- Job: carries a robot's whole forearm on the front of its elbow, and keeps the grease round the roll drive's gears.
- Datum: the flat front of the elbow's plate, and the roll axis; y across, z up, in mm.
- Plate: aluminium, 14 thick, with its lower edge at z -109. Below it the elbow's sand-cast drum, Ø250 about a cross axis at z -140, comes level with the plate's front, from y -165 to 36.
- Reducer, on the axis: flange Ø180, 24 to 36 ahead of the plate, with sixteen M6 screws on Ø163 put in from the plate's side; nose Ø148, to 89 ahead. Its output turns in front of that.
- Forearm's hub, on that output: Ø169, from 92 ahead. It has a zeroing notch 6 wide straight below the axis, 77 from it at the floor; a gauge lies across it and a like notch in this part.
- Wheel on the axis: Ø172, up to 22 ahead.
- Pinion at y 64.5, z 101.2: Ø76, up to 23 ahead; its end screw, Ø22 over the washer, to 30.
- Load: 1.1 kN m of bending standing and 3 kN m at peak, with 800 N m of torque about the axis.
- The wheel and pinion must stay in line with shafts in the plate.
- Grease inside, splash outside, IP54. New grease goes in here.
- 400 a year.

The case joins a wide flat foot to a round collar over two gear rooms, which is a casting's shape. I sand cast it in A356 with its open side up, and have it treated to T6 because the forearm hangs on it.

The reducer enters from behind and bears on a shoulder 36 mm ahead of the plate. At 3 kN m the most loaded M6 sees 4 x 3,000 / (16 x 0.163) = 4.6 kN. The nose sits in a bored collar that ends at 90.

The joint face, the reducer's seat and the dowels' hole and slot are cut in one set-up, so the reducer stays true to the gears. The pinion's room is about Ø85, with a smaller pocket for its end screw.

Six M8 screws on hardened washers hold the foot. They are spread over 230 x 257 mm round the axis, which keeps their share of the moment low. One side has a boss for the grease nipple, and the collar a zeroing notch.

The foot reaches to z -137, 28 mm below the plate's edge, and there the elbow's cast drum would come within 0.03 mm of a flat back. A sand casting scatters by a millimetre or more, so the drum could hold the foot off the plate. The foot's back is therefore milled 3 mm deep everywhere below z -110, which leaves 3 mm to the drum and takes nothing from the face that bears on the plate.

CAD program (CadQuery, mm):

```python
"""Gear case. x runs ahead along the roll axis, and the front of the elbow's plate is at x = 125."""

import math
import cadquery as cq

MID = (0, 0)
DRAFT = 1.5  # degrees, on sand castings
STOCK = 3  # on cast faces that are machined
LEAD = 0.5  # lead-in chamfers
WASHER = (8.4, 16, 1.6)  # hardened; with 27 N m an M8 pulls 20 kN, which it spreads to 146 MPa
DOWEL = (8, 20)
DOWEL_SLOT = 2  # longer than wide: a dowel that only clocks a piece enters a slot, which takes up what its distance scatters
NOTCH_W = 6  # with the roll axis at zero, a gauge lies in this notch and a like one in the forearm's hub
M6_CORE = 5
M8_CLEARANCE = 9


def polar(radius, degrees, centre=MID):
    return centre[0] + radius * math.cos(math.radians(degrees)), centre[1] + radius * math.sin(math.radians(degrees))


J4_FLANGE_D, J4_FLANGE_T = 180, 12
J4_NOSE_D = 148
J4_SCREWS, J4_SCREW_CIRCLE = 16, 163
J4_THREAD_DEPTH, J4_DRILL_DEPTH = 12, 14
J4_MODULE = 2
J4_TEETH = 84
J4_PINION_TEETH = 36
PLATE_X = 125
CASE_X = 170
RING_X = 178
COLLAR_X = 215
J4_MOTOR_ANGLE = 57.5
J4_MOTOR_AT = polar(J4_MODULE * (J4_TEETH + J4_PINION_TEETH) / 2, J4_MOTOR_ANGLE)
J4_SEAT_X = 149
J4_PINION_ROOM_D, J4_ROOM_X = 84, 150
CASE_FRONT = [(-6, 181), (-15, 116), (-48, 104), (-122, 38), (-120, -18), (-58, -92), (8, -136), (48, -136), (100, -82), (142, -22), (142, 128), (118, 181)]
CASE_FLARE = [(-22, 0), (-20, 14), (-12, 18), (-22, 8), (-20, -6), (-12, -10), *[(0, 0)] * 6]  # how far each corner spreads at the root
CASE_SCREWS = [(14, 160), (104, 160), (124, 20), (84, -72), (-106, 8), (-30, -97)]
CASE_SCREW_FLOOR_X, CASE_SCREW_SINK = CASE_X - 9, 16
CASE_DOWELS = [(-90, 50), (124, 106)]
COLLAR_NOTCH = ((207, 0), (222, 0), -77)
DRUM_RELIEF = (-110, 3)  # top and depth of the step in the foot's back, which clears the elbow's cast drum below the plate
CASE_PORT = ((146, -130, -8), 46)
PORT_THREAD_L = 8
PORT_SEAT_D = 14


def across(x):
    """A workplane across the roll axis, with its own x along y and its own y along z."""
    return cq.Workplane("YZ", origin=(x, 0, 0))


def outline(x, corners, radius):
    """A polygon with round corners, across the roll axis."""
    flat = cq.Wire.makePolygon([cq.Vector(*corner) for corner in corners], close=True)
    return flat.fillet2D(radius, flat.Vertices()).moved(across(x).plane.location)


def inset(corners, wall):
    """The corners of a counter-clockwise polygon, moved inward by a wall."""
    moved = []
    for before, here, after in zip(corners[-1:] + corners[:-1], corners, corners[1:] + corners[:1]):
        normals = []
        for p, q in ((before, here), (here, after)):
            length = math.dist(p, q)
            normals.append(((p[1] - q[1]) / length, (q[0] - p[0]) / length))
        a, b = normals
        scale = wall / (1 + a[0] * b[0] + a[1] * b[1])
        moved.append((here[0] + (a[0] + b[0]) * scale, here[1] + (a[1] + b[1]) * scale))
    return moved


def slab(corners, radius, start, end, draft):
    """Extrudes an outline along x from one level to another; draft narrows it toward the end."""
    return across(start).add(outline(start, corners, radius)).toPending().extrude(end - start, taper=draft)


def drum(centre, diameter, start, end, draft):
    """A round body along x from one level to another; draft narrows it toward the end."""
    length = end - start
    return cq.Solid.makeCone(diameter / 2, diameter / 2 - length * math.tan(math.radians(draft)), length,
                             cq.Vector(start, *centre), cq.Vector(1, 0, 0))


def cast_gear_case():
    back = PLATE_X - STOCK
    sections = []
    for x, flare in ((back, 1), (PLATE_X + 4, 0.98), (PLATE_X + 6, 0.56), (PLATE_X + 11, 0.25), (PLATE_X + 18, 0.07), (PLATE_X + 27, 0), (CASE_X, 0)):
        drafted = inset(CASE_FRONT, (x - CASE_X) * math.tan(math.radians(DRAFT)))
        sections.append(outline(x, [(y + flare * dy, z + flare * dz) for (y, z), (dy, dz) in zip(drafted, CASE_FLARE)], 14))
    return (
        cq.Workplane(obj=cq.Solid.makeLoft(sections, True))
        .union(cq.Workplane(obj=drum(MID, 180, CASE_X - 2, RING_X, 2)))
        .union(cq.Workplane(obj=drum(MID, 162, RING_X - 2, COLLAR_X + STOCK, DRAFT)))
        .union(slab([(-133, -24), (-100, -24), (-100, 9), (-133, 9)], 6, back, CASE_X - 2, 2))  # boss of the grease nipple
        .union(slab([(-140, -58), (-118, -96), (-70, -118), (-50, -90), (-100, -36)], 8, back, CASE_X - 14, 8))
        .cut(cq.Workplane(obj=drum(J4_MOTOR_AT, J4_PINION_ROOM_D + 3, back, J4_ROOM_X, 3)))
        .cut(cq.Workplane(obj=drum(J4_MOTOR_AT, 32, back, J4_ROOM_X + 8, 3)))
        .cut(cq.Workplane(obj=drum(MID, J4_FLANGE_D - 2, back, J4_SEAT_X + J4_FLANGE_T - STOCK, 2)))
        .cut(cq.Workplane(obj=drum(MID, J4_NOSE_D - 2, back, COLLAR_X + STOCK, 2)))
    )


# faced at the plate and at the collar
case = cast_gear_case().intersect(across(PLATE_X).rect(500, 500).extrude(COLLAR_X - PLATE_X))
case = case.cut(across(PLATE_X).center(0, (DRUM_RELIEF[0] - 150) / 2).rect(300, DRUM_RELIEF[0] + 150).extrude(DRUM_RELIEF[1]))

# bore for the reducer's flange and nose, with the lead-in of the nose
shoulder = J4_SEAT_X + J4_FLANGE_T
flange_r, nose_r = J4_FLANGE_D / 2 + 1, J4_NOSE_D / 2
case = case.cut(
    cq.Workplane("XY")
    .polyline([(PLATE_X, 0), (PLATE_X, flange_r), (shoulder, flange_r), (shoulder, nose_r + LEAD),
               (shoulder + LEAD, nose_r), (COLLAR_X, nose_r), (COLLAR_X, 0)])
    .close()
    .revolve(360, (0, 0), (1, 0))
)

# tapped holes for the reducer
for diameter, depth in ((6, J4_THREAD_DEPTH), (M6_CORE, J4_DRILL_DEPTH)):
    case = case.cut(
        across(shoulder)
        .polarArray(J4_SCREW_CIRCLE / 2, 180 / J4_SCREWS, 360, J4_SCREWS)
        .circle(diameter / 2)
        .extrude(depth)
    )

# screws to the elbow's plate, on washers
case = case.cut(across(PLATE_X).pushPoints(CASE_SCREWS).circle(M8_CLEARANCE / 2).extrude(CASE_SCREW_FLOOR_X - PLATE_X))
case = case.cut(across(CASE_SCREW_FLOOR_X).pushPoints(CASE_SCREWS).circle((WASHER[1] + 1) / 2).extrude(CASE_SCREW_SINK))

# each takes half of a dowel; the slot points at the other dowel
(y0, z0), (y1, z1) = CASE_DOWELS
case = case.cut(across(PLATE_X).center(y0, z0).circle(DOWEL[0] / 2).extrude(DOWEL[1] / 2 + 1))
case = case.cut(
    across(PLATE_X)
    .center(y1, z1)
    .slot2D(DOWEL[0] + DOWEL_SLOT, DOWEL[0], math.degrees(math.atan2(z1 - z0, y1 - y0)))
    .extrude(DOWEL[1] / 2 + 1)
)

# round-ended zeroing notch
start, end, floor = COLLAR_NOTCH
case = case.cut(
    cq.Workplane("XY", origin=((start[0] + end[0]) / 2, 0, floor))
    .slot2D(end[0] - start[0] + NOTCH_W, NOTCH_W)
    .extrude(-COLLAR_X - floor)
)

# grease port
port_at, port_l = CASE_PORT
port = cq.Workplane("XZ", origin=port_at)
case = (
    case.cut(port.circle(PORT_SEAT_D / 2).extrude(12))
    .cut(cq.Workplane("XZ", origin=port_at).circle(6 / 2).extrude(-PORT_THREAD_L))
    .cut(cq.Workplane("XZ", origin=port_at).circle(M6_CORE / 2).extrude(-port_l))
)

result = case
```
